This part closes the underside of a robot's burner head over a circuit board and a smoke tube, and comes off for service without touching a wire; 200 are needed a year. From the tool flange's axis and face, with +x toward the burner and z up, it seats under the head at z = −2, where the head's outline is a 92 mm round about the axis that widens along tangents toward a 112 mm round at x = 105, and it ends at a wall of the head at x = 48; two M3 threads enter the head at x 34, y ±45. It must clear a 70 mm boss down to z = −8, a board whose plugs reach z = −25, and a 16 mm tube along x at z = −24, which leaves through it and ends at x = −64, with a hose cuff up to 21.5 mm wide clipped over its last 14 mm; the tube carries warm smoke, and the head moves close to patients.

I mill the cover from a block of acetal: it cuts cleanly, needs no mould at this volume, and keeps metal edges away from the patient.

Outside it follows the head's outline, so the two look and feel like one body. It is 35 mm high, down to z = −37. The floor is 4 mm thick and lies 1 mm under the smoke tube.

The walls are 8 mm, because the screws run through them from below. A 3.4 mm hole then keeps about 1.9 mm of plastic inside and 2.7 mm outside. The hollow is still 76 mm wide round the axis and clears the 70 mm boss by 3 mm.

On a plain underside the heads of the M3 cap screws would stand 3 mm proud, and so bring metal edges back toward the patient. Each hole therefore has a counterbore from below, 6 mm wide and 4 mm deep, which sinks the head by 1 mm. It leaves 1.4 mm of plastic outside, and less within the rounded lower edge; M3 × 35 screws then hold by 4 mm of thread.

The side toward the burner is open, since the head's own wall closes it with a gap of 0.3 mm. A 16.5 mm hole in the round end passes the tube. The cover is lifted into place behind the tube's end and slid forward over it. The hose cuff goes on after it, and comes off first for service, as it doesn't pass the hole. The cover's lower edge is rounded by 2 mm.

CAD program (CadQuery, mm):

```python
"""Sensor cover."""

import math
import cadquery as cq

BURNER, HEAD_NECK, HEAD_D = 105, 92, 112
HEAD_TOP = 39
HEAD_STEP = -2
HEAD_UNDER = -37
HEAD_SPLIT = 48
COVER_EDGE = 2
SMOKE_D = 16
SMOKE_AT = -24
COVER_WALL, COVER_FLOOR, COVER_SCREWS = 8, 4, ((34, -45), (34, 45))
COVER_SINK = (6, 4)  # diameter and depth of the counterbores that hide the screws' heads
CLEAR = {2.5: 2.9, 3: 3.4, 4: 4.5, 5: 5.5, 6: 6.6, 8: 9}


def head_outline(z, end, inset=0):
    """The neck's round and its tangents, up to a place along x."""
    lean = math.asin((HEAD_D - HEAD_NECK) / 2 / BURNER)
    r = HEAD_NECK / 2 - inset
    ax, ay = -r * math.sin(lean), r * math.cos(lean)
    end_y = (r + end * math.sin(lean)) / math.cos(lean)
    return (
        cq.Workplane("XY", origin=(0, 0, z))
        .moveTo(ax, ay)
        .threePointArc((-r, 0), (ax, -ay))
        .lineTo(end, -end_y)
        .lineTo(end, end_y)
        .close()
    )


COVER_END, COVER_INSIDE = HEAD_SPLIT - 0.3, HEAD_UNDER + COVER_FLOOR

# the inside is open at the top and at the split
inside = head_outline(COVER_INSIDE, COVER_END + 1, COVER_WALL).extrude(HEAD_TOP)
smoke_hole = (
    cq.Workplane("YZ", origin=(-HEAD_NECK / 2 - 1, 0, SMOKE_AT))
    .circle((SMOKE_D + 0.5) / 2)
    .extrude(COVER_WALL + 8)
)
underside = cq.Workplane(cq.Plane(origin=(0, 0, HEAD_UNDER), xDir=(1, 0, 0), normal=(0, 0, -1)))

result = (
    head_outline(HEAD_UNDER, COVER_END)
    .extrude(HEAD_STEP - HEAD_UNDER)
    .faces("<Z")
    .edges()
    .fillet(COVER_EDGE)
    .cut(inside)
    .cut(smoke_hole)
    .copyWorkplane(underside)
    .pushPoints(COVER_SCREWS)
    .cboreHole(CLEAR[3], *COVER_SINK)
)
```
